In a knee damper this piston works in a 22 mm aluminium cylinder, 400 a year. Zero is the shoulder of the 10 mm rod, whose M8 × 0.75 end reaches 5 mm down. With the knee straight, six outlets of 1.5 to 0.4 mm lie at −3.5, −1.5, 0.5, 2.5, 4.5 and 8.3 mm. The first five must close one by one as the knee straightens, the last never, even 1.6 mm further up. The seal ring is 2.2 mm wide and must not touch an outlet. A valve disc, 5.6 mm across and 1.3 thick, moves 2.4 mm under the rod's end and shuts against the piston at the bottom. A pendulum swings above zero, out to 9.9 mm from the axis. Pressure below must be relieved at 150 bar by a 3 mm ball, a 3 mm spring and an M4 × 2 screw.

The piston slides on anodised aluminium, so it is turned in phosphor bronze, at 21.92 mm.

The outlets are closed by its plain outside, which runs on as a crown 6 mm above zero. Past straight the crown reaches 7.6 mm, still short of the last outlet. The crown is bored to 20.2 mm, and the pendulum swings inside it with 0.2 mm to spare. The seal ring's groove begins 6 mm down, so even 1.6 mm past straight it stays 0.15 mm below the lowest outlet.

Under the rod's thread a 7.25 mm chamber leaves 17 mm² round the valve disc, more than the 4 mm way below it, so the disc does not choke the swing.

The relief valve stands beside the chamber. Its seat is only 1.2 mm, so 150 bar lift the ball with 17 N, and a spring that small can hold it. Two blind holes underneath take a pin spanner.

CAD program (build123d, mm):

```python
"""Piston."""

import math
from build123d import *

BORE = 22
ROD_THREAD = 8
PISTON_D = BORE - 0.08
CROWN_H, CROWN_BORE = 6, 20.2
PISTON_L, PISTON_RING, PISTON_GROOVE_D, CHAMBER_D, CHAMBER_DEEP, VALVE_WAY = 10, (6, 9), 19, 7.25, 8.7, 4
PISTON_HOLE_D, PISTON_HOLE_Y, PISTON_HOLE_DEEP = 2, 7, 2  # for a pin spanner
RELIEF_X = 7.1
RELIEF_WAY = 1.2
RELIEF_BORE = 3.3
RELIEF_DEEP = 8.8
RELIEF_SCREW_D = 4
RELIEF_TAP = 3.2
ROD_TAIL = 5
PISTON_TAP = ROD_TAIL + 0.8


def corners(points):
    """A half section as (r, z, radius of the arc that ends there). A third number in a given point breaks that corner, a fourth is such a radius."""
    out = []
    for k, (r, z, *more) in enumerate(points):
        if more and more[0]:
            for other in (points[k - 1], points[(k + 1) % len(points)]):
                share = more[0] / math.dist((r, z), other[:2])
                out.append((r + (other[0] - r) * share, z + (other[1] - z) * share, 0))
        else:
            out.append((r, z, more[1] if len(more) > 1 else 0))
    return out


def half_section(points):
    points = corners(points)
    with BuildSketch(Plane.XZ) as sketch:
        with BuildLine():
            for a, b in zip(points, points[1:] + points[:1]):
                RadiusArc(a[:2], b[:2], b[2]) if b[2] else Line(a[:2], b[:2])
        make_face()
    return sketch.sketch


def groove(d, root, middle, width):
    """Four points of a groove in an outside diameter, going up."""
    return [(d / 2, middle - width / 2), (root / 2, middle - width / 2), (root / 2, middle + width / 2), (d / 2, middle + width / 2)]


def hole(at, along, *steps, lead=0.0):
    """The room of a stepped hole: (diameter, depth) for each step, and a chamfer at its mouth."""
    with BuildPart(Plane(at, z_dir=along)) as room:
        for d, depth in steps:
            Cylinder(d / 2, depth, align=(Align.CENTER, Align.CENTER, Align.MIN))
        if lead:
            Cone(steps[0][0] / 2 + lead, steps[0][0] / 2, lead, align=(Align.CENTER, Align.CENTER, Align.MIN))
    return room.part


PISTON_SECTION = [(VALVE_WAY / 2, -PISTON_L), (PISTON_D / 2, -PISTON_L, 0.4), *groove(PISTON_D, PISTON_GROOVE_D, -sum(PISTON_RING) / 2, PISTON_RING[1] - PISTON_RING[0]), (PISTON_D / 2, CROWN_H, 0.15),
                  (CROWN_BORE / 2, CROWN_H), (CROWN_BORE / 2, 0), (ROD_THREAD / 2, 0), (ROD_THREAD / 2, -PISTON_TAP), (CHAMBER_D / 2, -PISTON_TAP), (CHAMBER_D / 2, -CHAMBER_DEEP), (VALVE_WAY / 2, -CHAMBER_DEEP)]

with BuildPart() as piston:
    revolve(half_section(PISTON_SECTION), Axis.Z)
    add(hole((RELIEF_X, 0, 0), (0, 0, -1), (RELIEF_SCREW_D, RELIEF_TAP), (RELIEF_BORE, RELIEF_DEEP), (RELIEF_WAY, PISTON_L)), mode=Mode.SUBTRACT)
    for y in (-PISTON_HOLE_Y, PISTON_HOLE_Y):
        add(hole((0, y, -PISTON_L), (0, 0, 1), (PISTON_HOLE_D, PISTON_HOLE_DEEP)), mode=Mode.SUBTRACT)

result = piston.part
```
